Behind a robot's elbow, two cable bundles about 20 mm thick leave the joint's hollow axis. A bracket must anchor them and hold the tool's connectors. Datum: elbow axis along y; x rearward, z up, mm.

- Housing: three bosses with M6 threads, face y = 60, at x = 10, 75 and 150, z = −62.
- A grease plug at x = 112, z = −62 must stay within reach of a key.
- Connectors, facing rearward: a socket with M16 panel thread and an air union with M14.
- Motors lie all round: one below, up to z = −98; one beside, from y = 172; one above, from z = 28. Their caps reach back to x = 243, and hands must get at the plugs behind them.
- Allow a 100 N pull on a plug.
- Oil mist; 1,000 a year.

The job is a shelf in a narrow gap, with an upright end for the connectors. One laser-cut blank of 3 mm S235 with two folds does it, and needs no welding or tooling of its own.

The shelf lies at z = −92, 6 mm above the lower motor, and ends at y = 164, 8 mm short of the one beside it. Its long edge folds up 50 mm against the bosses. That lip carries the screws and also stiffens the shelf, which overhangs the last screw by 150 mm. A 100 N pull on a plug, 30 mm up the end flap, makes about 20 MPa in the flap's fold.

The rear end folds up at x = 300, some 57 mm behind the motor caps, so the plugs can be gripped. It has a 16.2 mm and a 14.2 mm hole. A 6 mm gap between this flap and the lip keeps the two folds from tearing the corner.

Two pairs of slots take cable ties, one pair per bundle. A 14 mm hole in the lip leaves the grease plug open to its key.

The model, in CadQuery:

```python
"""Elbow bracket."""

import cadquery as cq

LAND = 2
CLEAR = {3: 3.4, 4: 4.5, 5: 5.5, 6: 6.6, 8: 9, 10: 11, 12: 13.5, 16: 17.5, 20: 22}
CAP_SOCKET_D = 16.2
GEAR_ROOF = 48
SHEET = 3.04
BEND_R = 3
FLAP_RELIEF = 9
AIR_HOLE = 14.2
J3_FACE = 10
SHELF_X, SHELF_Y, SHELF_Z, SHELF_EDGE, SHELF_LIP = (2, 300), 116, -92, 164, 50
SHELF_FACE, SHELF_SCREWS = J3_FACE + GEAR_ROOF + LAND, [(x, SHELF_Z + 30) for x in (10, 75, 150)]
J3_GREASE = [(118, 8), (112, -62)]

SHELF_START, SHELF_END = SHELF_X
SHELF_TOP = SHELF_Z + SHELF_LIP
OUTER_R = BEND_R + SHEET
TOOL_SOCKET, TOOL_AIR = (SHELF_Y - 32, SHELF_Z + 30), (SHELF_Y - 2, SHELF_Z + 30)
SHELF_TIES = [(125, SHELF_Y - 20), (125, SHELF_Y + 20)]

shelf = (
    cq.Workplane("YZ", origin=(SHELF_START, 0, 0))
    .moveTo(SHELF_FACE, SHELF_TOP)
    .lineTo(SHELF_FACE, SHELF_Z + OUTER_R)
    .tangentArcPoint((OUTER_R, -OUTER_R))
    .lineTo(SHELF_EDGE, SHELF_Z)
    .lineTo(SHELF_EDGE, SHELF_Z + SHEET)
    .lineTo(SHELF_FACE + OUTER_R, SHELF_Z + SHEET)
    .tangentArcPoint((-BEND_R, BEND_R))
    .lineTo(SHELF_FACE + SHEET, SHELF_TOP)
    .close()
    .extrude(SHELF_END - OUTER_R - SHELF_START)
)

flap = (
    cq.Workplane("XZ", origin=(0, SHELF_EDGE, 0))
    .moveTo(SHELF_START, SHELF_Z)
    .lineTo(SHELF_END - OUTER_R, SHELF_Z)
    .tangentArcPoint((OUTER_R, OUTER_R))
    .lineTo(SHELF_END, SHELF_TOP)
    .lineTo(SHELF_END - SHEET, SHELF_TOP)
    .lineTo(SHELF_END - SHEET, SHELF_Z + OUTER_R)
    .tangentArcPoint((-BEND_R, -BEND_R))
    .lineTo(SHELF_START, SHELF_Z + SHEET)
    .close()
    .extrude(SHELF_EDGE - SHELF_FACE - FLAP_RELIEF)
)

back = cq.Workplane("XZ", origin=(0, SHELF_FACE + SHEET, 0))
screws = back.pushPoints(SHELF_SCREWS).circle(CLEAR[6] / 2).extrude(SHEET)
grease = back.pushPoints(J3_GREASE[1:]).circle(7).extrude(SHEET)

end = cq.Workplane("YZ", origin=(SHELF_END - SHEET, 0, 0))
socket = end.pushPoints([TOOL_SOCKET]).circle(CAP_SOCKET_D / 2).extrude(SHEET)
air = end.pushPoints([TOOL_AIR]).circle(AIR_HOLE / 2).extrude(SHEET)

ties = (
    cq.Workplane("XY", origin=(0, 0, SHELF_Z))
    .pushPoints([(x, y + side * 9) for x, y in SHELF_TIES for side in (-1, 1)])
    .slot2D(10, 4)
    .extrude(SHEET)
)

result = shelf.union(flap).cut(screws).cut(grease).cut(socket).cut(air).cut(ties)
```
